- Guides the sliding rack of a transformer's tap changer and holds the contact bar beside it.
- Datum: the rack's axis. The rack is 25 wide and 20 high with edges of R3.2, and slides 37.7 each way with 40 N.
- Two 6 mm pins in the rack, 97.4 apart, must strike the faces of one guide at the ends of travel.
- Contact bar: flat face 18.5 to the -x side, 54 high, held by M6 screws 18 above and below the axis that reach 16.5 into the guide.
- Steel lug behind: 44 wide, centred 3.5 to the +x side, two M6 threads 22 apart and 35 up. The cover is 50 up.
- The bar's studs are at 10 kV, the lug is earthed; all lies in hot oil.
- 1600 a year.

It stands between live studs and an earthed lug, so it must insulate, stay stiff in hot oil and take threads. Phenolic laminate does all three.

The pins settle the thickness: 97.4 less one pin of 6 and 75.4 of travel leaves 16. The block is 44 wide, as the lug is, and its side then lies exactly on the contact bar's face. It reaches from 44 above the axis, 6 short of the cover, to 27 below, level with the bar's lower edge.

The rack runs in a closed window with 0.15 play all round and matching corners, so it can neither lift nor twist out of mesh. Towards the bar 5.8 mm of laminate remain.

Threads in laminate are weak, so the M6 holes for the bar are threaded 19 deep. The lug's screws pass through plain 6.6 holes. The blank is sawn from strip; window and plain holes are milled, and the threads follow in a jig.

The part in CadQuery (millimetres):

```python
"""Rack guide. x = 0 is the middle of the block, 3.5 to the +x side of the rack's axis; z = 0 is at the axis."""

from math import radians, tan
import cadquery as cq

CLEAR = {6: 6.6, 8: 9, 10: 11, 12: 13.5, 16: 17.5, 20: 21}
COARSE = {3: 0.5, 4: 0.7, 5: 0.8, 6: 1, 8: 1.25, 10: 1.5, 12: 1.75, 16: 2, 20: 2.5}
POINT = tan(radians(31))  # depth of a drill's cone, over its radius
KNOB_AT = (20, 122)
MODULE = 2
TEETH = 18
PITCH_R = MODULE * TEETH / 2
RACK_W = 25
RACK_H = 20
RACK_R = 3.2
RACK_PLAY = 0.15
RACK_X = KNOB_AT[0] - PITCH_R + MODULE - RACK_W / 2
BRIDGE_OUT = 2
CONTACT_X = RACK_X - RACK_W / 2 - BRIDGE_OUT
TAP_HEAD_H = 4
CONTACT_BAR_H = 54
CONTACT_BAR_X = CONTACT_X - TAP_HEAD_H
GUIDE_W = 44
GUIDE_T = 16
GUIDE_UP = 44
GUIDE_SCREW_Z = 18
GUIDE_BOLT_Z = 35
GUIDE_BOLT_PITCH = 22
GUIDE_X = CONTACT_BAR_X + GUIDE_W / 2
GUIDE_THREAD_L = 19


def tapped(d, length):
    """The room of a blind thread under z = 0, drilled three pitches deeper."""
    core, depth = (d - COARSE[d]) / 2, length + 3 * COARSE[d]
    return (
        cq.Workplane("XZ")
        .polyline([(0, 0), (d / 2, 0), (d / 2, -length), (core, -length), (core, -depth), (0, -depth - POINT * core)])
        .close()
        .revolve(360, (0, 0), (0, 1))
    )


window = (
    cq.Workplane("XY")
    .box(RACK_W + 2 * RACK_PLAY, 2 * GUIDE_T, RACK_H + 2 * RACK_PLAY)
    .edges("|Y")
    .fillet(RACK_R + RACK_PLAY)
    .translate((RACK_X - GUIDE_X, 0, 0))
)

part = (
    cq.Workplane("XY", origin=(0, 0, -CONTACT_BAR_H / 2))
    .box(GUIDE_W, GUIDE_T, GUIDE_UP + CONTACT_BAR_H / 2, centered=(True, True, False))
    .faces("<Y")
    .workplane(origin=(0, 0, GUIDE_BOLT_Z))
    .rarray(GUIDE_BOLT_PITCH, 1, 2, 1)
    .hole(CLEAR[6])
    .cut(window)
)

thread = tapped(6, GUIDE_THREAD_L).rotate((0, 0, 0), (0, 1, 0), -90)
for z in (-GUIDE_SCREW_Z, GUIDE_SCREW_Z):
    part = part.cut(thread.translate((-GUIDE_W / 2, 0, z)))

result = part
```
